- The dark wall round a roll of unexposed film, between two end plates whose inner faces are 280 mm apart.
- Datum: the spool's axis, x and y across it. Spool flanges of 182 mm radius turn inside.
- Film leaves towards -x along y = 170 mm, over a 20 mm roller centred at x = -174, y = 160.
- A chute flange closes the exit. It stands at x = -197.5 and covers y = 140 to 200.
- Three 12 mm rods pass outside, on a radius of 205 mm.
- No load but its own weight. It must stay light-tight.
- Two a year.

One strip of 1.5 mm 5052-H32, laser-cut 279.5 mm wide and rolled, makes the whole wall, so the wall has no seam of its own and is open only at the exit.

The inside radius is 196 mm: 14 mm clear of the turning flanges. Outside, at 197.5 mm, it passes the rods by 1.5 mm. The curve runs through 270 degrees. From its ends two flat tangents go on to the corner where the film leaves, and these give the flat chute flange something to close against.

The gap between them runs from y = 162 to 196. Film at 170 passes 8 mm above the lower edge, and the flange covers both edges. Dark anodising cuts reflections.

Bare 1.5 mm edges that only butt against the end plates would not be light-tight: in a strip exactly as wide as the space between them, any error in the cut leaves a slit or holds the plates apart. So the strip is 0.5 mm narrower than that space, and at assembly both long edges are bedded in black low-outgassing silicone, which fills the 0.25 mm at each plate. At the exit the upper edge only butts against the chute flange; the lower flat lies against it with its outer face, from y = 140 to 162. Both are bedded in the same silicone as the flange goes on. Taking off an end plate or the flange breaks this seal, which must then be laid afresh.

CAD program (CadQuery, mm):

```python
"""Terrain drum."""

import math

import cadquery as cq

TERRAIN_FILM = 241.3
STAR_FILM = 70
SUPPLY_ROLL_R = 170
STAR_ROLL_R = 140
COVER_T = 1.5
CHUTE_HALF = 26
CASSETTE_GAP = 17
EDGE_BED = 0.25  # black silicone between each long edge and its end plate
FILMS = {  # core length, radius of the full roll, film width
    "Terrain": (246, SUPPLY_ROLL_R, TERRAIN_FILM),
    "Star": (74, STAR_ROLL_R, STAR_FILM),
}
film = "Terrain"

length, roll, _ = FILMS[film]
radius = roll + CHUTE_HALF
outer = radius + COVER_T
diagonal = math.sqrt(0.5)
shell = (
    cq.Workplane("XY")
    .moveTo(-radius, roll - 8)
    .lineTo(-radius, 0)
    .threePointArc((radius * diagonal, -radius * diagonal), (0, radius))
    .lineTo(-outer, radius)
    .lineTo(-outer, outer)
    .lineTo(0, outer)
    .threePointArc((outer * diagonal, -outer * diagonal), (-outer, 0))
    .lineTo(-outer, roll - 8)
    .close()
    .extrude(length / 2 + CASSETTE_GAP - EDGE_BED, both=True)
)

result = shell
```
